One piece of covering is to close the end of a bench's padded lid, including both corners. The lid is 1,140 x 450 mm; its corners have a 22 mm radius and its lower edge is rounded 13 mm. From the lid's middle, the straight panels of the side band meet this piece at 380 mm along, front and back: the front one reaches 20 mm under it, the back one lies on it. The top covering begins 8 mm in from the side, at 70 mm height; its allowance runs on behind this piece's upper edge, down to 60 mm. Below, a lid support's shoe, 24 mm wide, is screwed on 508.5 mm from the middle and needs a level seat. At the back a hinge's leaf, 75 mm wide, is screwed on 420 mm from the middle, and reaches 41.5 mm in from the side. The lid's other end takes the same piece turned half round, so there the leaf comes on the edge that is the front here. The lid is handled daily; 40,000 pieces a year.

Both corners curve two ways, so the strip is stretched rather than folded: 1 mm polyurethane faux leather, eased round the 22 mm corners. That saves two mitred seams where the lid is most often knocked. Under the lid, stretching can't take up the surplus: 34.6 mm of strip go round each corner at the side, and no length is left for them 22 mm in. So a notch must be cut out of the turned-in part at each corner, and its edges stapled side by side. It covers 190 mm of the front, the whole end and 210 mm of the back. The extra 20 mm is the lap that runs under the back's panel, while the front edge lies on top of its neighbour. Under the end it turns in 80 mm, to 490 mm from the lid's middle; the shoe's inner edge is at 496.5 mm, so the whole shoe sits on one layer. Along front and back 45 mm is enough for the staples and for the hinge's leaf, which reaches 41.5 mm in. On the piece that is turned half round, though, the leaf doesn't lie flat: it starts at 382.5 mm, and the neighbour reaches under this piece as far as 400 mm, so 17.5 mm of the leaf lie on two layers. The outer hinges must move 20 mm outward, to 440 mm from the middle; their leaves then run from 402.5 to 477.5 mm, clear of the lap and of the shoe. The upper edge rolls over at 6 mm radius and ends against the top covering, with one topstitch along the roll. A shallow crease runs up each corner.

The part in CadQuery (millimetres):

```python
"""End border."""

import math
import cadquery as cq

LID_L = 1140
LID_W = 450
BASE_R = 6
LID_CORNER = 22
LIP_R = 13
FIELD = 190  # seam to seam
SEAMS = [k * FIELD for k in range(-2, 3)]  # the back has the front's seams
WELT_H, WELT_R, WELT_IN = 70, 6, 8  # the border rolls over the top's allowance; its edge is hidden in the top's crease in place of being turned under
STITCH_OFF, STITCH_R, STITCH_DEEP = 5, 0.7, 0.2  # the dent that the thread draws beside each seam
COVER = 1
ALLOWANCE = 10  # of each panel at an upright seam
LAP = 2 * ALLOWANCE  # a turned edge can't follow the rolls, so these seams are lapped and stitched twice through both plies
LAP_STEPS = (COVER / 2, COVER, COVER / 2, COVER / 2)  # under, up and over (the fourth isn't used here): the foam gives a ply's room, on the wood the plies are squeezed
OVER = -0.5
UNDER = 0.5
RAMP, RAMP_H = 15, 1.25 * COVER  # a stretched panel's slope toward a lap, and the most that it may rise
TUCK_R = 0.9  # the hollows into which a stretched panel's edges are tucked
WRAP, END_WRAP = 45, 80  # the cover under the lid; at the ends it runs on under the supports' shoes
SIDES = (-1, 1)
PX = (1, 0, 0)
PZ = (0, 0, 1)
BORDER_WAY = ([(WRAP, 0), (0, 0), (0, WELT_H), (WELT_IN, WELT_H)], [LIP_R, WELT_R])


def lapped(way, steps, inset=0):
    """A way that lies so many of a lap's steps further in, and inset under its face."""
    corners, radii = way
    shifts = [
        (cq.Vector(b) - cq.Vector(a)).normalized().cross(cq.Vector(PZ)) * (steps * step + inset)
        for a, b, step in zip(corners, corners[1:], LAP_STEPS)
    ]
    still = cq.Vector(0, 0, 0)
    moved = [cq.Vector(at) + before + after for at, before, after in zip(corners, [still, *shifts], [*shifts, still])]
    return [(at.x, at.y) for at in moved], [r - inset for r in radii]


def eased(way, steps, inset=0):
    """A stretched panel's lapped way: its step runs out just short of the tucked edges."""
    corners, radii = lapped(way, steps, inset)
    level = [cq.Vector(at) for at in lapped(way, -steps / 5, inset)[0]]
    first, last = (level[end] + (level[before] - level[end]).normalized() * COVER for end, before in ((0, 1), (-1, -2)))
    return [(first.x, first.y), *corners[1:-1], (last.x, last.y)], radii


def rounded_path(way):
    """A way drawn upright, with its corners rounded."""
    corners, radii = way
    path = cq.Workplane("YZ").moveTo(*corners[0])
    for before, corner, after, radius in zip(corners, corners[1:], corners[2:], radii):
        at = cq.Vector(corner)
        back = (cq.Vector(before) - at).normalized()
        on = (cq.Vector(after) - at).normalized()
        reach = radius / math.tan(back.getAngle(on) / 2)
        start, end = at + back * reach, at + on * reach
        path = path.lineTo(start.x, start.y).tangentArcPoint((end.x, end.y), relative=False)
    return path.lineTo(*corners[-1]).wire()


def section(way):
    """The workplane across a way's start, with its y inward."""
    start, then = (cq.Vector(0, *at) for at in way[0][:2])
    return cq.Workplane(cq.Plane(origin=start, xDir=PX, normal=then - start))


def stitching(way, inset):
    """The dents of the two rows of stitches along a lap whose middle is at x = 0; the cloth follows them at any inset."""
    return (
        section(way)
        .pushPoints([(s * STITCH_OFF, STITCH_DEEP - STITCH_R) for s in SIDES])
        .circle(STITCH_R + inset)
        .sweep(rounded_path(way), transition="transformed")
    )


def seam(way, steps, inset):
    """The band that shapes the padding for a lap whose middle is at x = 0: a stretched panel dips under its neighbour, or rides over it."""
    way = eased(way, steps, inset)
    flat = LAP / 2 + COVER
    foot = flat + RAMP_H / math.tan(math.radians(RAMP))
    depth = RAMP_H if steps < 0 else -RAMP_H
    return (
        section(way)
        .polyline([(-flat, 0), (flat, 0), (foot, depth), (-foot, depth)])
        .close()
        .sweep(rounded_path(way), transition="transformed")
    )


def padded(inset):
    """The padded shape that a cover goes round, inset under its face, with a crease up each corner."""
    tip = LID_CORNER * (1 - math.cos(math.pi / 4))
    lines = (
        cq.Workplane("XY")
        .rarray(LID_L - 2 * tip, LID_W - 2 * tip, 2, 2)
        .circle(COVER / 2 + inset)
        .extrude(WELT_H)
    )
    return (
        cq.Workplane("XY", origin=(0, 0, inset))
        .box(LID_L - 2 * inset, LID_W - 2 * inset, WELT_H - 2 * inset, centered=(True, True, False))
        .edges("|Z")
        .fillet(LID_CORNER - inset)
        .faces(">Z")
        .edges()
        .fillet(WELT_R - inset)
        .faces("<Z")
        .edges()
        .fillet(LIP_R - inset)
        .cut(lines)
    )


def boss(length, width, corner, z):
    return (
        cq.Workplane("XY", origin=(0, 0, z))
        .box(length, width, 2 * LIP_R)
        .edges("|Z")
        .fillet(corner)
    )


def around(length, width, z):
    """Selects the edges at a height that lie within a boss's outline."""
    x, y = length / 2 + 0.5, width / 2 + 0.5
    return cq.selectors.BoxSelector((-x, -y, z - 0.5), (x, y, z + 0.5), boundingbox=True)


def border_pad(inset):
    """The lid's padded edge. Under the cover it has a boss where the border ends: under the rails, and against the top. The topstitch's dent isn't drawn."""
    pad = padded(inset)
    if inset:
        under = LID_L - 2 * END_WRAP, LID_W - 2 * WRAP
        top = LID_L - 2 * WELT_IN, LID_W - 2 * WELT_IN
        pad = (
            pad.union(boss(*under, BASE_R, 0))
            .union(boss(*top, LID_CORNER - WELT_IN, WELT_H))
            .edges(around(*under, inset) + around(*top, WELT_H - inset))
            .fillet(TUCK_R)
        )
    front = (SEAMS[-1] + ALLOWANCE, -LID_W / 2, 0)
    back = (SEAMS[-1] - ALLOWANCE, LID_W / 2, 0)
    return (
        pad.union(seam(BORDER_WAY, OVER, inset).translate(front))
        .cut(stitching(eased(BORDER_WAY, OVER), inset).translate(front))
        .cut(seam(BORDER_WAY, UNDER, inset).rotate((0, 0, 0), PZ, 180).translate(back))
    )


# the end border lies on the front's field, and runs under the back's
border_side = (
    cq.Workplane("XY")
    .polyline([
        (SEAMS[-1] + LAP, -1.5 * LID_W),
        (LID_L, -1.5 * LID_W),
        (LID_L, 1.5 * LID_W),
        (SEAMS[-1] - 2 * LAP, 1.5 * LID_W),
    ])
    .close()
    .extrude(2 * WELT_H, both=True)
)

# The end and both outer fields, eased round the corners in place of two mitred seams
border = border_pad(0).cut(border_pad(COVER)).intersect(border_side)

result = border
```
